- Sits at each end of a permanent magnet rotor and offers metal that can be drilled away to balance it.
- Shaft seat: 28.04 across with a straight knurl. Datum: shaft axis and the end of the rotor core.
- Rotor core: 71 across. Glued magnets lie on it from 71.1 to 79 and end flush with it; they should not creep out endways.
- The rotor is assembled through a stator bore of 82, so this piece may not exceed 80. At one end a shoulder of the shaft, 31 across, stands 4 from the core and stops it through this piece.
- It must not lead the magnets' flux round their ends.
- Up to 6,000 rpm and about 90 °C.
- Two per motor, 6,000 a year.

Steel would be the easy choice for a press fit, but it would short-circuit flux at the magnets' ends. Aluminium 6061-T6 doesn't, and it drills quickly on the balancing machine. A plain ring like this is turned from bar.

The bore is 28 mm, 0.04 mm under the shaft's seat. At 90 °C the aluminium grows about 0.024 mm more than the steel, so 0.016 mm, two fifths of the grip, remains, and the knurl helps it.

The disc is 75.5 mm across. Inside its chamfer, the flat face laps the magnets' ends by 1.7 mm all round and keeps them from creeping out. It also passes the stator bore easily. It is 4 mm thick, which fills the space between the core and the shaft's shoulder. Both faces are alike, with 0.5 mm chamfers, so it can't be fitted the wrong way round.

The part in build123d (millimetres):

```python
"""Balancing disc."""

from build123d import *

CORE_BORE = 28
DISC_D = 75.5
DISC_T = 4


def outline(points, plane=Plane.XY):
    """A polygon; a third number rounds that corner."""
    with BuildSketch() as sketch:
        Polygon(*[p[:2] for p in points], align=None)
        for x, y, radius in (p for p in points if len(p) == 3):
            fillet(sketch.vertices().sort_by_distance((x, y, 0))[0], radius)
    face = sketch.face()
    return plane * (face if face.normal_at().Z > 0 else -face)


def profile(points):
    """Half a section, as (radius, z), to be revolved about z."""
    return outline(points, Plane.XZ)


def ring(bore, outside, length, edge=0.0):
    """Half the section of a ring that stands on z = 0, its edges broken."""
    a, b = bore / 2, outside / 2
    if not edge:
        return profile([(a, 0), (b, 0), (b, length), (a, length)])
    return profile([(a + edge, 0), (b - edge, 0), (b, edge), (b, length - edge), (b - edge, length), (a + edge, length), (a, length - edge), (a, edge)])


def make_ring(bore, outside, length, edge=0.0):
    with BuildPart() as part:
        revolve(ring(bore, outside, length, edge), Axis.Z)
    return part.part


DISC = (CORE_BORE, DISC_D, DISC_T, 0.5)

result = make_ring(*DISC)
```
